Two cameras tilt together in a drone's nose, in a cradle that this piece carries from a bulkhead. Measure from the tilt axis, which runs across the aircraft, and from the cradle's middle.

- Cradle 55 mm wide, turning from 15° up to 105° down.
- Four rubber dampers with M3 threads end in a plane 58 mm behind the axis. They stand on a 46 × 36 mm pattern, centred 4 mm to the left.
- On the left, a servo 23.5 × 8 mm reaches from 5.5 mm ahead of the axis to 18 mm behind. Its 2.2 mm tapping screws are 8.5 mm ahead and 21 mm behind.
- On the right, hold a 3 mm pin.
- Camera leads pass through the back.
- Allow 120 g for cradle and cameras; landing shock 16 g.
- 40 a year.

In a landing the cradle pulls with 0.12 × 16 × 9.81 = 19 N. Each arm takes half of that, 58 mm from the dampers, or about 0.55 N m. The arms therefore deepen from 14 mm at the front to 22 mm at the back.

Printing in PA12 makes arms and back plate one piece, so the servo and the pin stay in line without adjustment. The tapping screws cut their own thread in 1.7 mm holes.

The arms are 5 mm thick and stand 56 mm apart, which leaves 0.5 mm on each side of the cradle. The left one has a 23.9 × 8.4 mm opening for the servo, the right one a 3.2 mm hole, in which the pin is bonded. A slot lightens each arm behind the axis.

The back plate is 2.5 mm thick. Its holes and its 32 × 26 mm window for the leads are set 4 mm to the left, to match the dampers.

The part in build123d (millimetres):

```python
"""Camera fork."""

from build123d import *

M3_HOLE = 3.4
TAPPING_PILOT = 1.7
FRAME_Y = (158, 530, 716)  # front faces of three bulkheads, measured like TILT_Y from the drone's nose; the first carries this piece
DAMPER = 8
TILT_X = -4
TILT_Y = 92
FORK_X = 28
CHEEK_T = 5
TILT_LUGS = (-8.5, 21)
DAMPER_AT = (23, 18)


def block(x0, x1, y0, y1, z0, z1):
    return Solid.make_box(abs(x1 - x0), abs(y1 - y0), abs(z1 - z0), Plane((min(x0, x1), min(y0, y1), min(z0, z1))))


def rod(d, start, way, length):
    return Solid.make_cylinder(d / 2, length, Plane(start, z_dir=way))


LEFT = (1, 0, 0)
RIGHT = (-1, 0, 0)

base = FRAME_Y[0] - DAMPER - TILT_Y
with BuildPart() as fork:
    with BuildSketch(Plane.XZ.offset(-base)):
        RectangleRounded(2 * (FORK_X + CHEEK_T), 2 * DAMPER_AT[1] + 9, 4)
        with Locations((-TILT_X, 0)):
            RectangleRounded(32, 26, 4, mode=Mode.SUBTRACT)
            with GridLocations(2 * DAMPER_AT[0], 2 * DAMPER_AT[1], 2, 2):
                Circle(M3_HOLE / 2, mode=Mode.SUBTRACT)
    extrude(amount=2.5)
    with BuildSketch(Plane.YZ.offset(FORK_X), Plane.YZ.offset(-FORK_X - CHEEK_T)) as arm:
        Polygon((-13, -7), (base - 2.5, -11), (base - 2.5, 11), (-13, 7), align=None)
        fillet(arm.vertices().group_by(Axis.X)[0], 4)
        with Locations((base - 19, 0)):
            SlotOverall(26, 11, mode=Mode.SUBTRACT)
    extrude(amount=CHEEK_T)
    add([block(FORK_X, 40, -5.7, 18.2, -4.2, 4.2), rod(3.2, (0, 0, 0), RIGHT, 40), *(rod(TAPPING_PILOT, (0, y, 0), LEFT, 40) for y in TILT_LUGS)], mode=Mode.SUBTRACT)

result = fork.part
```
